- Closes one end of the lower half of a split tube furnace. Two per furnace, 80 a year.
- Datum: y sideways from the tube's axis, h down from the parting plane.
- Trough: 1.21 mm steel, 500 mm wide outside; rims at h 3 turned in to y ±224, floor at h 208.9, lower corners bevelled by 30 mm.
- A hot 150 mm tube passes on the axis. Fibre of 153 mm bore lies on both sides of this part: a block 254 mm wide inside, and a cemented collar of 240 mm diameter outside.
- Tube guard: M5 screws at y ±140, h 18 and 102.
- Gas spring: about 500 N (76 N m of lid / 2 / 0.075 m), parallel to this end and 20 mm outside it, on a 16 mm boss at y 160, h 162. A 20 mm square post behind takes the bending.

This end has to close the trough, let a hot tube through and hold a guard. At 80 a year I laser-cut and fold it from DC01, 1.21 mm thick like the trough it is welded to. The post takes the spring's bending, so the sheet needn't be thicker.

The outline follows the trough's outside, so the sheet covers the trough's cut edge.

The half hole is 162 mm across. That leaves 6 mm round the tube and keeps the steel 4.5 mm behind the fibre's bore on either side.

Two rims, 26 mm deep, fold inward at h 3 and carry on the trough's own rims. Each runs from y 128 to 223.7, which is 1 mm from the fibre block and 0.3 mm from the trough's rim. Short slits beside each fold keep the bend from tearing the sheet.

A tapped M5 hole would have only 1.5 turns in 1.21 mm. The four guard holes are therefore 6.4 mm, for press nuts.

CAD program (build123d, mm):

```python
"""Lower shell end. Its z is h, so it stands upside down here; its outer face is x = 0, and the furnace's inside lies toward -x."""

from types import SimpleNamespace as Sizes
from build123d import *

SKIN_T = 1.52
SHELL_T = 1.21
BEND_R = 2
CLINCH_HOLE = {3: 4.2, 4: 5.4, 5: 6.4, 6: 8.7}
WEB = 3.9
ISO = Sizes(d=180, thick=12, recess=153, deep=4.5, tube=159, bore=150, leg=138, groove=(165, 175), groove_deep=2, seat=8, waist=(4.5, 7.5), oring=158)
CASTER_H = 80
CASTER_PLATE_T = 6.35
RAIL = 30
PUMP_BEARER_H = 80
FRAME_Z = CASTER_H + CASTER_PLATE_T
HOOD_Z = FRAME_Z + RAIL
POST_H = 125
HOOD_H, HOOD_LOW = POST_H + RAIL + SKIN_T, PUMP_BEARER_H + SKIN_T
DECK_Z, PUMP_DECK_Z = HOOD_Z + HOOD_H, HOOD_Z + HOOD_LOW
CUP_FLOOR = 8
FOOT_H = 21
LEG_H = 150
BUFFER_H = 18
PUMP_BASE_H = 57
PUMP_H = 187
PUMP_Z = PUMP_DECK_Z + BUFFER_H + LEG_H + PUMP_BASE_H
AXIS_Z = PUMP_Z + PUMP_H + WEB + ISO.leg
FURNACE_D = 500
CHAMFER = 30
CHAMFER_R = 12
CAB_Z = DECK_Z + CUP_FLOOR + FOOT_H
CAB_H = 221
BAR = 20
BED_Z = CAB_Z + CAB_H
RIM_H = 3
RIM_W = 26
LOWER_H = AXIS_Z - BED_Z - BAR
COLLAR_R = 127
GUARD_SCREWS = [(y, h) for y in (-140, 140) for h in (18, 102)]
CUTOUT_D = 162
Z = Vector(0, 0, 1)
CUT = Mode.SUBTRACT


def outline(points, plane=Plane.XY):
    """A closed outline; a third number rounds that corner."""
    if sum(a[0] * b[1] - b[0] * a[1] for a, b in zip(points, points[1:] + points[:1])) < 0:
        points = points[::-1]
    with BuildSketch(plane) as sketch:
        Polygon(*[p[:2] for p in points], align=None)
        for u, v, radius in (p for p in points if len(p) > 2):
            fillet(sketch.vertices().sort_by_distance((u, v, 0))[0], radius)
    return sketch.sketch


def folded(line, t, plane):
    """The section of bent sheet. The metal lies left of the line; a third number is that bend's inside radius."""
    spots = [Vector(*p[:2]) for p in line]
    ways = [(b - a).normalized() for a, b in zip(spots, spots[1:])]
    near, far = [], []
    for point, spot, before, after in zip(line, spots, ways[:1] + ways, ways + ways[-1:]):
        other = spot + Z.cross(before + after) * (t / (1 + before.dot(after)))
        radius, turn = point[2] if len(point) > 2 else BEND_R, before.cross(after).Z
        near.append((spot.X, spot.Y) + ((radius + t * (turn > 0),) if abs(turn) > 1e-6 else ()))
        far.append((other.X, other.Y) + ((radius + t * (turn < 0),) if abs(turn) > 1e-6 else ()))
    return outline(near + far[::-1], plane)


def both_sides(half):
    """A line that is symmetric about u = 0, from its second half."""
    return [(-p[0], *p[1:]) for p in half[::-1]] + half


def circles(points, d, plane=Plane.XY):
    with BuildSketch(plane) as sketch:
        with Locations(*points):
            Circle(d / 2)
    return sketch.sketch


def rectangles(points, w, h, radius=0, plane=Plane.XY):
    with BuildSketch(plane) as sketch:
        with Locations(*points):
            RectangleRounded(w, h, radius) if radius else Rectangle(w, h)
    return sketch.sketch


def wall(y):
    """The plane (x, z) at y; it looks to the front."""
    return Plane.XZ.offset(-y)


def pierce(sketch, reach=4):
    """Cuts a sketch out, so far to either side of its plane."""
    extrude(sketch, amount=reach, both=True, mode=CUT)


def trough_line(high, flange):
    """The outside of a wrapper that stands on v = 0, with chamfers below and flanges turned in above."""
    half = FURNACE_D / 2
    return both_sides([(half - CHAMFER, 0, CHAMFER_R), (half, CHAMFER, CHAMFER_R), (half, high, BEND_R), (half - flange, high)])


def shell_line(high):
    return [(p[0], high - p[1], *p[2:]) for p in trough_line(high - RIM_H, RIM_W)][::-1]


high = LOWER_H

y0, y1 = COLLAR_R + 1, FURNACE_D / 2 - RIM_W - 0.3
with BuildPart() as end:
    extrude(outline([(y, h, r + SHELL_T) for y, h, r in shell_line(high)[1:-1]], Plane.YZ), amount=-SHELL_T)
    for y in (-(y0 + y1) / 2, (y0 + y1) / 2):
        pierce(rectangles([(y, RIM_H)], y1 - y0 + 2 * SHELL_T, 8, plane=Plane.YZ))
        extrude(folded([(-RIM_W, RIM_H), (0, RIM_H), (0, RIM_H + 8)], SHELL_T, wall(y)), amount=(y1 - y0) / 2, both=True)
    pierce(circles([(0, 0)], CUTOUT_D, Plane.YZ))
    pierce(circles(GUARD_SCREWS, CLINCH_HOLE[5], Plane.YZ))

result = end.part
```
